The front caster of a robot vacuum swivels on a stem that must pull out by hand for cleaning, yet stay in when the robot is lifted. Taking the bearing's lower end as datum, it is a plastic bore of 5.2 mm from 0 to 14 mm up, with a 0.4 mm lead-in chamfer at each end for the O-ring; the caster's fork has a 4.95 mm bore from 0.1 to 6 mm below, with the roller's crown 8 mm below. An O-ring of 4 × 0.8 mm rides on the stem just above the bearing. The roller carries up to 9 N, 5 mm off the swivel axis, among hair and grit, and 300,000 stems are needed a year.

Swivelling under an offset load gives a moment of 9 × 5 = 45 N mm. A 5 mm steel stem takes that with 45 / 12.3 = 4 MPa, so bearing and handling set the size, not strength.

I cold-head it from C10C wire, which forms head and shank without waste. Heading cannot form the O-ring's groove, so that is turned in afterwards. The shank is 24.5 mm long: it presses into the fork with 0.05 mm of interference, runs through the whole 14 mm bearing with 0.2 mm of play, and stands 4.5 mm above it. The head, 7 mm wide and 1.2 mm thick, stops it under the fork and stays clear of the roller.

A groove 1.3 mm wide and 4 mm in diameter starts 0.1 mm above the bearing. The O-ring in it measures 5.6 mm outside, so the 5.2 mm bore must squeeze it by a quarter before the caster comes out. The tip is chamfered to find the bore.

CAD program (CadQuery, mm):

```python
"""Caster stem, drawn upside down: z = 0 is the head's seat under the fork, 6 mm below the bearing's lower end, and the shank runs toward -z, which is up in the robot.
CASTER_ROOF and STEM_Z are the heights of the bearing's lower end and of that seat over the floor."""

import cadquery as cq

CASTER_ROOF = 30
STEM_D = 5


def headed(d, length, head):
    return (
        cq.Workplane("XZ")
        .polyline([
            (0, head[1]),
            (head[0] / 2 - 0.3, head[1]),
            (head[0] / 2, head[1] - 0.3),
            (head[0] / 2, 0),
            (d / 2, 0),
            (d / 2, 0.4 - length),
            (d / 2 - 0.3, -length),
            (0, -length),
        ])
        .close()
        .revolve(360, (0, 0, 0), (0, 1, 0))
    )


STEM_Z, STEM_L, STEM_HEAD, DETENT = 24, 24.5, (7, 1.2), (4, 0.8)  # the O-ring over the chassis' boss lets the caster be pulled out
STEM_GROOVE = [STEM_Z - CASTER_ROOF - 14 - z for z in (1.4, 0.1)]

groove = (
    cq.Workplane("XY", origin=(0, 0, STEM_GROOVE[0]))
    .circle((STEM_D + 1) / 2)
    .circle(DETENT[0] / 2)
    .extrude(STEM_GROOVE[1] - STEM_GROOVE[0])
)

result = headed(STEM_D, STEM_L, STEM_HEAD).cut(groove)
```
